Design the body that guards a small quadcopter's propellers and encloses its electronics. Datum: craft centre at ground level, y forward, z up.

- Four 63 mm propellers at (±40.7, ±40.7), blades between z = 12 and 18, blowing down.
- Deck underside at z = 30.5, with M2 screws at (±25.2, 0), (±14, 67) and (±8.6, -59.5). Its side ears, rounded to a 17 mm radius, reach x = ±27.5. An action camera's M2 screws may come through it at (±7.8, 51.7).
- Belly cover, inner face at z = 11.5, with M2 screws at (±25.2, 0), (±14, 67) and (±7.7, -64.9). Its feet stand at (0, ±40); the craft also needs a foot on each side.
- Socket board resting at z = 20.4 on M2 screws at (±7.7, -64.9). Its USB-C socket, 8.9 x 3.2 mm, hangs under it and opens to the rear at (0, -69.2), centred at z = 18.8.
- Flight board, 36 mm square, turned 45°, at z = 25.1 to 26.7. Its side corners are rounded to 8 mm, and tongues narrowing from 19 to 9.8 mm run fore and aft to y = ±31.2.
- Tail mount 21.8 mm wide, down to z = 19.
- Three 1.2 mm leads per motor, along the diagonals under the deck.
- Camera above the nose, on a tilt axis at y = 64.4, z = 38.5. Its 14 mm lens reaches 14.5 mm forward of the axis and tilts to 11.5° below level.
- Front damper sleeves at (±14.7, 72.4), 4.5 mm across flats, hanging to z = 28.8. They need 1 mm of travel below and room for a spanner.

A 10 W video unit inside, 32.5 x 30.5 x 14.5 mm, turned 45° and standing at z = 5.5, needs a draught. Its card slot, USB socket and bind button face the rear right duct and must be reached from outside. Expect 50 N sideways knocks on the rim. Stay within 180 x 180 mm. We need 10,000 a year.

The body must survive knocks and fit electronics between four ducts, so it is one PC injection moulding.

Each bore is about 67 mm at its foot and flares upward to lead air in. The blade tips clear it by 2.2 mm at the hull and about 4 mm outboard. Outboard the ring is only about 6 mm tall. Toward the centre the duct rises to the deck and becomes the hull's wall, 1.8 to 1.9 mm thick. At board height this leaves 21.3 mm from the centre along each diagonal, against the turned board's 18 mm.

Everything opens vertically, so the mould needs no slides. Most faces have about 1° of draft or more; the tail wall's inside leans 3°, because the mould halves shut on each other in the tail notch.

Bosses 5 mm across hold 3 mm threaded inserts for deck, belly and socket board. Notches of 5.6 x 1.8 mm pass the rear motors' leads. The front ones are 20 x 10 mm, so that the propellers also draw air through the hull. Two 10 mm side feet complete the stance.

The nose's sill is slightly too high for the camera. At 11.5° below level the lens's underside would pass the nose's outer edge at z = 29.4, but the sill stands at 29.5 and stops it at about 10.9°. CAMERA_SILL must come down to 29.2, which clears the lens by 0.2 mm.

CAD program (CadQuery, mm):

```python
"""Guard."""

import math
import cadquery as cq

WHEELBASE = 115
ARM = WHEELBASE / 2 * math.cos(math.radians(45))  # rotor axes from the centre, along x and y
ROTORS = {"rear right": (1, -1), "front right": (1, 1), "rear left": (-1, -1), "front left": (-1, 1)}
PLATE_TOP, PLATE_T = 33, 2.5
PLATE_Z = PLATE_TOP - PLATE_T
SIDE_SCREW, TAIL_SCREW, NOSE_SCREW = (25.2, 0), (8.6, -59.5), (14, 67)
PORT_SCREW = (7.7, -64.9)
PIVOT_Y = 64.4
DAMPER_PITCH = 16
M2_CLEAR = 2.2
DRAFT, SHUT_OFF = 1, 3  # degrees on a moulded face, and where a mould's halves shut on each other
WAIST_R = 34.6
EAR_TIP, EAR_R = 27.5, 17  # the deck's side ears, let into the guard's shoulders
MOUNT_HOLES = [(0, 31.8), (7.8, 51.7), (-7.8, 51.7)]  # tapped M2 in the deck, for an action camera's base
RING_Z, RING_TOP, PARTING = 10, 16, 14.5
RIM = [(RING_Z, 36.7, 66.8, -69.2, 73), (PARTING, 40, 67.4, -69.4, 74.6), (16.4, 39.6, 67.1, -69.35, 74.5), (38, 38.9, 66.5, -68.9, 73.8)]  # z, ring radius, bridge x, tail y, nose y
GAP = [(9, 36.2, 65, 6.1), (PARTING, 39.9, 64.8, 1.6), (22, 39.2, 65.4, 2.3)]  # the opening between two rings: z, ring radius, bridge x, apex radius
GAP_CORNER = 1.1
LIP = [(33.4, 9), (33.6, 10.7), (34.3, 12.4), (35.8, 14.1), (38, 15.6), (40.4, 16.8), (43, 17.9)]  # r, z of the bell mouth
WALL = [(33.4, 9), (33.7, 14), (33.95, 19.5), (34.2, 25), (34.5, 31), (34.8, 37), (35.1, 43)]  # r, z where the duct is the hull's wall
SHOULDER_RISE, NOSE_FALL = (74, 112), (222, 270)  # degrees round a duct, from outboard over the shoulder
TAIL_FACET, TAIL_FADE, TAIL_LIFT, FACET_TWIST = 226.5, 268, 0.6, 0.05  # the twist, in degrees a millimetre, is the facet's draft
SHOULDER = [(28.5, 33), (31.5, 32), (35, 29.5), (38.5, 26.1), (42, 22), (45, 19), (48.5, 17), (55, RING_TOP)]  # x, z
NOSE = [(16.5, PLATE_Z), (21, 26.4), (27, 22.2), (34, 18.2), (39, 16.5), (45, RING_TOP)]  # x, z
TAIL = [(17.5, 21), (26, 18.3), (33, 16.7), (42, RING_TOP)]  # x, z
POST_Y, POST_TOP, POST_SLOPE = -63.2, 35.9, 29
ROOM_R = (35.25, 36.4)  # inside of the hull's walls, below and above
ROOM = [(11.8, -67.5), (13.7, -65.5), (13.7, -55), (33, -12), (33, 12), (17.4, 55), (17.4, 71.8)]
SHOULDER_ROOF, NOSE_ROOF = (22.9, 28.5), (11, 26)  # x and z where each begins
WINDOW = [(-1, 29, 44.1, 6.4, 4.2), (17, 30, 43.6, 5, 2.8), (22.5, 30.3, 38.7, 4.6, 1.9), (34, 30.8, 37.6, 3.8, 1.1)]  # z, inner x, outer x, half widths there
OPENING_EDGE = 0.4  # rounds the rims of windows and gaps
NOSE_CORE = [(231, 22, 36.3), (238, 21.5, 36.4), (246, 18.5, 36.3), (254, 14.8, 36.2)]  # degrees round the duct, height, inner radius there
FOOT_X, FOOT_W, FOOT_L = 43.7, 4.2, 13
NOTCH_W, NOTCH_Z = 22, 19  # takes the tail mount
CAMERA_SILL = 29.5
LEAD_NOTCH, AIR_NOTCH = (5.6, 1.8), (20, 10)  # width and depth, under the deck's inner struts: in the rear ducts' walls, and in the front ones'
SCREW_ROOM = (4.6, 2.2)  # diameter and depth, in the walls' tops under the action camera's holes
BOSS_D, INSERT_D, INSERT_L = 5, 3, 3
BELLY_T = 1.5
BELLY_TOP = RING_Z + BELLY_T
VIDEO_W = 30.5
CARD_X, CARD_WAY = 5.5, (14, 12)  # the middle of the video unit's card slot and USB socket; the width and the top of the way to them
BIND_X, BIND_D = -5.4, 2  # a pin reaches the video unit's bind button through the seam of guard and belly cover
HOOD_Z = 38
EAR_T = 2.3
LIP_T = 0.7
RECESS_H = 1.1
SLEEVE_L = 10.5
SLEEVE_FLANGE = (4.5, 0.6)
SLEEVE_TRAVEL = 1
DAMPER_TOP = HOOD_Z + EAR_T - RECESS_H + LIP_T
USB_Z = 18.8
USB_W = 8.9
USB_H = 3.2
PORT_Z = USB_Z + USB_H / 2


def polar(r, angle):
    return cq.Vector(r * math.cos(math.radians(angle)), r * math.sin(math.radians(angle)), 0)


def both(point):
    """A place on the right and its twin on the left."""
    return [(point[0], *point[1:]), (-point[0], *point[1:])]


def whole(half):
    """A symmetric outline from the corners of its right half."""
    return [*half, *[(-x, y) for x, y in reversed(half) if x]]


def trapezoid(width, height, angle):
    """Corners of a trapezoid that stands on the origin, or hangs from it if its height is negative."""
    inset = abs(height) / math.tan(math.radians(angle))
    return [(-width / 2, 0), (width / 2, 0), (width / 2 - inset, height), (inset - width / 2, height)]


def ease(angle, start, end):
    t = min(max((angle - start) / (end - start), 0), 1)
    return t * t * (3 - 2 * t)


MOTOR_AT = [(sx * ARM, sy * ARM) for sx, sy in ROTORS.values()]
BELLY_SCREWS = [*both(SIDE_SCREW), *both(NOSE_SCREW), *both(PORT_SCREW)]
BOSSES = [(p, foot, top) for at, foot, top in ((SIDE_SCREW, BELLY_TOP, PLATE_Z), (NOSE_SCREW, BELLY_TOP, PLATE_Z), (TAIL_SCREW, PLATE_Z - INSERT_L - 2.5, PLATE_Z),
                                               (PORT_SCREW, BELLY_TOP, PORT_Z)) for p in both(at)]


def bridge_circle(ring, x):
    """Centre and radius of the hollow arc through (x, 0) that touches both rings of the right side."""
    radius = ((x - ARM) ** 2 + ARM ** 2 - ring ** 2) / (2 * (ring - x + ARM))
    return cq.Vector(x + radius, 0, 0), radius


def rim_outline(z, ring, bridge, tail, nose):
    """The guard's outer edge at one height."""
    hub, (centre, radius) = cq.Vector(ARM, ARM, 0), bridge_circle(ring, bridge)
    touch = hub + (centre - hub) * (ring / (ring + radius))
    back, front = [(ARM - math.sqrt(ring ** 2 - (abs(y) - ARM) ** 2), y) for y in (tail, nose)]
    arcs = [(back, (ARM + ring, -ARM), (touch.x, -touch.y)), ((touch.x, -touch.y), (bridge, 0), (touch.x, touch.y)), ((touch.x, touch.y), (ARM + ring, ARM), front)]
    right = [cq.Edge.makeThreePointArc(*[cq.Vector(x, y, z) for x, y in arc]) for arc in arcs]
    left = [cq.Edge.makeThreePointArc(*[cq.Vector(-x, y, z) for x, y in arc[::-1]]) for arc in arcs[::-1]]
    nose_line = cq.Edge.makeLine(*[cq.Vector(*p) for p in both((*front, z))])
    tail_line = cq.Edge.makeLine(*[cq.Vector(*p) for p in both((*back, z))[::-1]])
    return cq.Wire.assembleEdges([*right, nose_line, *left, tail_line])


def gap_outline(z, ring, bridge, apex):
    """The three-cornered opening between two rings and their bridge, at one height."""
    hub, (centre, radius) = cq.Vector(ARM, ARM, 0), bridge_circle(RIM[1][1], RIM[1][2])
    radius = centre.x - bridge
    tip = cq.Vector(ARM + math.sqrt((ring + apex) ** 2 - ARM ** 2), 0, 0)
    way = centre - hub
    span, a, b = way.Length, ring + GAP_CORNER, radius + GAP_CORNER
    turn = math.atan2(way.y, way.x) - math.acos((a * a + span ** 2 - b * b) / (2 * a * span))
    corner = hub + polar(a, math.degrees(turn))
    p, q, r = hub + (tip - hub).normalized() * ring, hub + (corner - hub).normalized() * ring, centre + (corner - centre).normalized() * radius
    side = [(p, hub + ((p + q) * 0.5 - hub).normalized() * ring, q), (q, corner + polar(GAP_CORNER, 45), r)]

    def flip(v):
        return cq.Vector(v.x, -v.y, 0)

    arcs = [(flip(p), tip - cq.Vector(apex, 0, 0), p), *side, (r, cq.Vector(bridge, 0, 0), flip(r)), *[[flip(v) for v in arc[::-1]] for arc in side[::-1]]]
    return cq.Wire.assembleEdges([cq.Edge.makeThreePointArc(*[cq.Vector(v.x, v.y, z) for v in arc]) for arc in arcs])


def duct_point(end, angle, level):
    """A point of the front (end = 1) or rear (-1) right duct, whose bell mouth rises into the hull's wall."""
    turn = angle % 360
    wall = ease(turn, *SHOULDER_RISE) * (1 - ease(turn, *NOSE_FALL) if end > 0 else angle > 360)
    (r, z), (wall_r, wall_z) = LIP[level], WALL[level]
    if end < 0 and angle < 360:  # the ring swells toward the tail block
        swell = max(1 - (angle - TAIL_FACET) / (TAIL_FADE - TAIL_FACET), 0) ** 2
        r, z = r + 0.2 * swell, z + (z - LIP[0][1]) * TAIL_LIFT * swell
    r, z = r + (wall_r - r) * wall, z + (wall_z - z) * wall
    at = polar(r, angle - FACET_TWIST * (z - RING_TOP) * (end < 0))
    return cq.Vector(ARM + at.x, end * (ARM - at.y), z)


def loft_sides(sections, ruled=False):
    """The faces of a loft without its ends: one for each edge of a section."""
    return cq.Solid.makeLoft(sections, ruled).Faces()[:len(sections[0].Edges())]


def duct(end):
    """The air's way through one ring."""
    def ring(level, z=None):
        angles = [TAIL_FACET + 7.5 * k for k in range(49)]
        points = [duct_point(end, a, level) for a in angles]
        points = [cq.Vector(p.x, p.y, z or p.z) for p in points]
        if end > 0:
            return cq.Wire.assembleEdges([cq.Edge.makeSpline(points[:-1], periodic=True, parameters=angles)])
        return cq.Wire.assembleEdges([cq.Edge.makeSpline(points, parameters=angles), cq.Edge.makeLine(points[-1], points[0])])

    rings, lid = [ring(k) for k in range(len(LIP))], ring(-1, 50)
    skin = [*loft_sides(rings), *loft_sides([rings[-1], lid], ruled=True)]
    shell = cq.Shell.makeShell([cq.Face.makeFromWires(rings[0]), *skin, cq.Face.makeFromWires(lid)])
    return cq.Solid.makeSolid(shell).fix()


def skyline(inner, curve, y0, y1):
    """What lies above the guard between two y: its top runs through inner, then along curve down to the rings."""
    start = (1, 0) if curve is SHOULDER else (curve[1][0] - curve[0][0], curve[1][1] - curve[0][1])
    return (
        cq.Workplane("XZ", origin=(0, y1, 0))
        .moveTo(*curve[0])
        .spline(curve[1:], tangents=[start, (1, 0)], includeCurrent=True)
        .polyline([(90, RING_TOP), (90, 60), (0, 60), *inner], includeCurrent=True)
        .close()
        .extrude(y1 - y0)
        .mirror("YZ", union=True)
    )


def window_outline(z, inner, outer, wide, narrow):
    corners = [(inner, -wide), (outer, -narrow), (outer, narrow), (inner, wide)]
    window = cq.Face.makeFromWires(cq.Wire.makePolygon([cq.Vector(x, y, z) for x, y in corners], close=True))
    return window.fillet2D(0.7, window.Vertices()).outerWire()


def hull_room():
    """The inside of the hull, between the four ducts."""
    low = RING_Z - 1
    room = cq.Workplane(origin=(0, 0, low)).polyline(whole(ROOM)).close().extrude(PLATE_Z - low, taper=DRAFT)
    for p in MOTOR_AT:
        room = room.cut(cq.Solid.makeCone(*ROOM_R, PLATE_Z - low, cq.Vector(*p, low)))
    for (x, z), y, length in ((SHOULDER_ROOF, 0, 30), (NOSE_ROOF, NOSE_SCREW[1], 20)):
        room = room.cut(cq.Workplane(origin=(0, y, z)).pushPoints(both((x + 10, 0))).box(20, length, 10, centered=(True, True, False)))
    for at, foot, top in BOSSES:
        room = room.cut(cq.Solid.makeCone(BOSS_D / 2, BOSS_D / 2 + (top - foot) * math.tan(math.radians(0.8)), top - foot, cq.Vector(*at, foot)))
    height = NOTCH_Z - BELLY_TOP
    spread = 2 * height * math.tan(math.radians(DRAFT))
    for at in both((PORT_SCREW[0], ROOM[0][1], BELLY_TOP)):  # ties the port board's bosses to the tail wall
        room = room.cut(cq.Workplane(origin=at).rect(2.6, 2.4).workplane(offset=height).rect(2.6 + spread, 2.4 + spread).loft(ruled=True))
    lean = (  # the tail wall's inside leans, for the mould shuts on it in the notch
        cq.Workplane(origin=(0, -2, 0))
        .box(30, 2, PLATE_Z, centered=(True, False, False))
        .rotate((0, 0, 0), (1, 0, 0), -SHUT_OFF)
        .translate((0, ROOM[0][1], BELLY_TOP))
    )
    return room.cut(lean)


def nose_core():
    """The groove that cores out a front ring from below, where it rises to the nose."""
    sections = []
    for k, (angle, top, inner) in enumerate(NOSE_CORE):
        lean = (k / (len(NOSE_CORE) - 1) - 0.5) * 1.2  # its ends have draft too
        corners = [(35.3, RING_Z - 1, lean), (38.4, RING_Z - 1, lean), (37.9, top, 0), (inner, top, 0)]
        places = [polar(r, -angle) + polar(side, -angle - 90) + cq.Vector(ARM, ARM, z) for r, z, side in corners]
        sections.append(cq.Wire.makePolygon(places, close=True))
    return cq.Solid.makeLoft(sections, True)


def video_ways():
    """The ways through the rear right duct's wall to the video unit's card, USB socket and bind button."""
    width, top = CARD_WAY
    y = 0.5 - VIDEO_W / 2
    card = (
        cq.Workplane("XZ", origin=(CARD_X, y, 0))
        .polyline(trapezoid(width + 0.6, top, 90 - 1.5 * DRAFT))
        .close()
        .extrude(13)
        .edges("|Y and >Z")
        .fillet(0.8)
    )
    bind = cq.Workplane("XZ", origin=(BIND_X, y, RING_Z)).circle(BIND_D / 2).extrude(13)
    return [way.rotate((0, 0, 0), (0, 0, 1), 45) for way in (card, bind)]


def tail_notch():
    """It takes the tail mount and the USB socket, and leaves the port board's bosses standing."""
    mount = (
        cq.Workplane("XZ", origin=(0, POST_Y + 1, NOTCH_Z + 20))
        .polyline(trapezoid(NOTCH_W + 0.6, -20, 90 - DRAFT / 1.2))
        .close()
        .extrude(10)
    )
    socket = (
        cq.Workplane("XZ", origin=(0, POST_Y + 1, USB_Z + 1))
        .rect(USB_W + 0.3, USB_H + 2.3)
        .extrude(10)
        .edges("|Y")
        .fillet(USB_H / 2)
    )
    bosses = cq.Workplane(origin=(0, 0, NOTCH_Z)).pushPoints(both(PORT_SCREW)).circle(BOSS_D / 2 + 0.2).extrude(PORT_Z - NOTCH_Z)
    return mount.union(socket).cut(bosses)


def wall_notch(angle, width, depth):
    """A notch in the top of a duct's wall, on a diagonal."""
    return (
        cq.Workplane("YZ", origin=(WHEELBASE / 2 - WAIST_R, 0, PLATE_Z))
        .polyline(trapezoid(width, -depth, 85))
        .close()
        .extrude(3, both=True)
        .edges("|X and <Z")
        .fillet(depth / 5)
        .rotate((0, 0, 0), (0, 0, 1), angle)
    )


def lies_on(edge, shell):
    """Whether the middle of an edge is on a shell."""
    return shell.distance(cq.Vertex.makeVertex(*edge.positionAt(0.5).toTuple())) < 0.01


def make_guard():
    tops = [skyline([(0, POST_TOP), (TAIL[0][0] - 0.3, POST_TOP)], TAIL, -90, POST_Y),
            skyline([(0, PLATE_Z), (TAIL[0][0] - 0.3, PLATE_Z)], TAIL, POST_Y, -ARM),
            skyline([(0, PLATE_Z), (EAR_TIP - 3.3, PLATE_Z), (EAR_TIP - 3.3, PLATE_TOP)], SHOULDER, -ARM, ARM),
            skyline([(0, PLATE_Z)], NOSE, ARM, 90)]
    gap = cq.Solid.makeLoft([gap_outline(*row) for row in GAP], True)
    window = cq.Solid.makeLoft([window_outline(*row) for row in WINDOW], True)
    notches = [wall_notch(angle, *(AIR_NOTCH if angle < 180 else LEAD_NOTCH)) for angle in range(45, 360, 90)]

    guard = cq.Workplane(obj=cq.Solid.makeLoft([rim_outline(*row) for row in RIM], True))
    for top in tops:
        guard = guard.cut(top)
    for at in both((EAR_TIP - EAR_R, 0, PLATE_Z)):  # seats of the plate's ears
        guard = guard.cut(cq.Workplane(origin=at).circle(EAR_R + 0.35).extrude(5))

    # side feet
    soles = cq.Sketch().push(both((FOOT_X, 0))).rect(FOOT_W, FOOT_L).reset().vertices().fillet(1.7)
    feet = cq.Workplane(cq.Plane((0, 0, RING_Z), (1, 0, 0), (0, 0, -1))).placeSketch(soles).extrude(RING_Z, taper=DRAFT)
    guard = guard.union(feet).faces("<Z").edges().fillet(0.8)

    for hollow in (duct(1), duct(-1), gap, window, nose_core()):
        guard = guard.cut(hollow).cut(hollow.mirror("YZ"))
    shoulder = tops[2].shells().val()
    walls = [side.Shells()[0] for opening in (gap, window) for side in (opening, opening.mirror("YZ"))]
    guard = (
        guard.edges()
        .filter(lambda e: abs(e.Center().y) < 10 and lies_on(e, shoulder) and any(lies_on(e, wall) for wall in walls))
        .fillet(OPENING_EDGE)
    )
    guard = guard.cut(hull_room())

    slope = (  # the tail posts' sloping tops
        cq.Workplane()
        .box(40, 20, 5, centered=(True, True, False))
        .rotate((0, 0, 0), (1, 0, 0), POST_SLOPE)
        .translate((0, POST_Y - 0.3, POST_TOP))
    )
    tilt = math.radians(25)
    bevel = (  # bevel under the tail wall, which runs out in the rings
        cq.Workplane(cq.Plane((0, RIM[0][3], RING_Z + 1.5), (1, 0, 0), (0, -math.cos(tilt), math.sin(tilt))))
        .center(0, -5)
        .polyline(trapezoid(56, 5, 20))
        .close()
        .extrude(7, both=True)
    )
    guard = guard.cut(slope).cut(bevel).cut(tail_notch())

    # room for the lens
    guard = guard.cut(cq.Workplane(origin=(0, RIM[1][4], CAMERA_SILL)).box(2 * NOSE_ROOF[0] - 1, 10, 5, centered=(True, True, False)))
    # room for the front dampers' sleeves and a spanner
    sleeves = (
        cq.Workplane(origin=(0, PIVOT_Y + DAMPER_PITCH / 2 - 2.9, DAMPER_TOP - SLEEVE_L - SLEEVE_FLANGE[1] - SLEEVE_TRAVEL))
        .pushPoints(both((NOSE_ROOF[0] - 0.5 + 7, 0)))
        .box(14, 10, 5, centered=(True, False, False))
    )
    screws = cq.Workplane(origin=(0, 0, PLATE_Z - SCREW_ROOM[1])).pushPoints(MOUNT_HOLES[1:]).circle(SCREW_ROOM[0] / 2).extrude(SCREW_ROOM[1])
    for hollow in (sleeves, screws, *notches, *video_ways()):
        guard = guard.cut(hollow)

    for at, foot, top in BOSSES:  # cored through, with seats for threaded inserts
        guard = guard.cut(cq.Solid.makeCone(M2_CLEAR / 2 + (top - foot) * math.tan(math.radians(0.8)), M2_CLEAR / 2, top - foot, cq.Vector(*at, foot)))
        if at in BELLY_SCREWS:
            guard = guard.cut(cq.Workplane(origin=(*at, foot)).circle(INSERT_D / 2).extrude(INSERT_L))
        guard = guard.cut(cq.Workplane(origin=(*at, top - INSERT_L)).circle(INSERT_D / 2).extrude(INSERT_L))
    return guard


result = make_guard()
```
